Design the floor of a six-rotor drone's body. Datum: its centre, x to the tail, millimetres.

- Arm pivots: 6 mm spigots, 1.4 long with a 0.3 chamfer, radius 175, at 30°, 90° and so on. Each pulls 1.25 kN in plane.
- Arm dowels: 8 mm, round M5 screws, 45 from the pivot, 30° clockwise of the arm's line. Arms at 30°, 150°, 210° and 330° swing 30° to lie along x, and are dowelled at both ends.
- M4 posts: (±80.5, ±179), (±119.5, ±179); stops 34 out from each swinging pivot, 32.5 beside the arm, at both ends of its swing.
- M3 screws: circuit board, radius 48, at 0°, 120°, 240°; speed controllers, 105 out along 0°, 60° and so on, 25 to either side; lead clamps, 28 inboard of each pivot, 8.5 clockwise.
- 16 mm grommets: (-55, ±206).
- A 474 mm dome seals on top.

Rain gets in. 150 a year.

I start from the spigots. 1,250 N on 6 x 1.1 mm, past the chamfer, is about 190 MPa of bearing pressure, which 7075-T6 carries in 1.5 mm sheet. The plate is flat, so it is laser-cut and anodised, with no tool to pay for. Only the six pivot holes are reamed, because they place the arms. That is done after cutting but before anodising, since a reamer would strip the film and leave bare 7075 round the spigots, where rain gets in.

A disc of 496 mm reaches 11 mm past the dome all round, which leaves a land for its seal. Each swinging arm gets two 8.3 mm dowel holes joined by an arc slot 5.5 mm wide. The loosened M5 screw runs along the slot, while the 8 mm dowel can only drop in at the ends. Fixed arms get one hole each.

Post holes are 4.5 mm and M3 holes 3.4 mm, plain clearance, since the pivots do the locating. Two 5 mm drains at x = ±225 let out rain that comes in beside the arms.

The model, in CadQuery:

```python
"""Lower plate."""

from math import copysign, cos, radians, sin
import cadquery as cq

ARM_ANGLES = {k: 60 * k - 30 for k in range(1, 7)}
SWING = {1: -30, 3: 30, 4: -30, 6: 30}  # these arms swing between the plates until they lie fore and aft
CLEAR = {3: 3.4, 4: 4.5, 5: 5.5}  # clearance holes, ISO 273
SHEET = 1.5
LOWER_R = 248
PIVOT_R, LOCK_R, LOCK_ANGLE = 175, 45, -30  # each arm's lock lies so far from its pivot
POST_D = 8
PIVOT_HOLE = 6
STOP_X = 34  # from the pivot: posts that stop a root block, flying and folded
CABLE_HOLES, CABLE_HOLE_D = [(-55, 206), (-55, -206)], 16  # they pass the leads' plugs
DRAINS, DRAIN_D = [(225, 0), (-225, 0)], 5  # for rain that comes in beside the arms
RING_R = 17.5
EAR_OUT = 11
LOCK_HOLE = 8.3
LEG_X = 100
SOCKET_BOLT_X, SOCKET_BOLT_Y = 19.5, 179
STANDOFF_R = 48
ESC_R = 105
ESC_SCREWS = (-25, 25)
LEAD_CLIP_R = 147
BUNDLE_Y = -8.5


def polar(r, angle):
    return r * cos(radians(angle)), r * sin(radians(angle))


def turned(x, y, angle):
    c, s = polar(1, angle)
    return x * c - y * s, x * s + y * c


def four(x, y):
    return [(x, y), (-x, y), (-x, -y), (x, -y)]


def on_root(k, x, y, swung=0):
    """Where a point of that arm's root block lies on the plates."""
    x, y = turned(x, y, swung)
    return turned(x + PIVOT_R, y, ARM_ANGLES[k])


STOP_OFFSET = RING_R + EAR_OUT + POST_D / 2
LOCK = polar(LOCK_R, LOCK_ANGLE)
STOP_POSTS = [on_root(k, STOP_X, -copysign(STOP_OFFSET, turn)) for k, turn in SWING.items()] + [on_root(k, STOP_X, copysign(STOP_OFFSET, turn), turn) for k, turn in SWING.items()]
LEG_POSTS = four(LEG_X + SOCKET_BOLT_X, SOCKET_BOLT_Y) + four(LEG_X - SOCKET_BOLT_X, SOCKET_BOLT_Y)
PIVOTS = [polar(PIVOT_R, a) for a in ARM_ANGLES.values()]
LOCKS = [on_root(k, *LOCK) for k in ARM_ANGLES] + [on_root(k, *LOCK, turn) for k, turn in SWING.items()]  # flying, then folded
LEAD_CLIPS = [on_root(k, LEAD_CLIP_R - PIVOT_R, BUNDLE_Y) for k in ARM_ANGLES]
STANDOFFS = [polar(STANDOFF_R, a) for a in (0, 120, 240)]
ESC_HOLES = [turned(ESC_R, s, a - 30) for a in ARM_ANGLES.values() for s in ESC_SCREWS]


def lock_slot(k, turn):
    """The slot runs between the centres of the arm's two lock holes."""
    inner = polar(LOCK_R - CLEAR[5] / 2, LOCK_ANGLE)
    outer = polar(LOCK_R + CLEAR[5] / 2, LOCK_ANGLE)
    return (
        cq.Workplane("XY")
        .moveTo(*on_root(k, *inner))
        .threePointArc(on_root(k, *inner, turn / 2), on_root(k, *inner, turn))
        .lineTo(*on_root(k, *outer, turn))
        .threePointArc(on_root(k, *outer, turn / 2), on_root(k, *outer))
        .close()
        .extrude(SHEET)
    )


plate = (
    cq.Workplane("XY")
    .circle(LOWER_R)
    .extrude(SHEET)
    .pushPoints(STOP_POSTS + LEG_POSTS)
    .circle(CLEAR[4] / 2)
    .cutBlind(SHEET)
)

for k, turn in SWING.items():  # a loosened lock screw runs in this slot
    plate = plate.cut(lock_slot(k, turn))

for d, places in (
    (LOCK_HOLE, LOCKS),
    (CLEAR[3], STANDOFFS + ESC_HOLES + LEAD_CLIPS),
    (CABLE_HOLE_D, CABLE_HOLES),
    (DRAIN_D, DRAINS),
    (PIVOT_HOLE, PIVOTS),
):
    plate = plate.cut(cq.Workplane("XY").pushPoints(places).circle(d / 2).extrude(SHEET))

result = plate
```
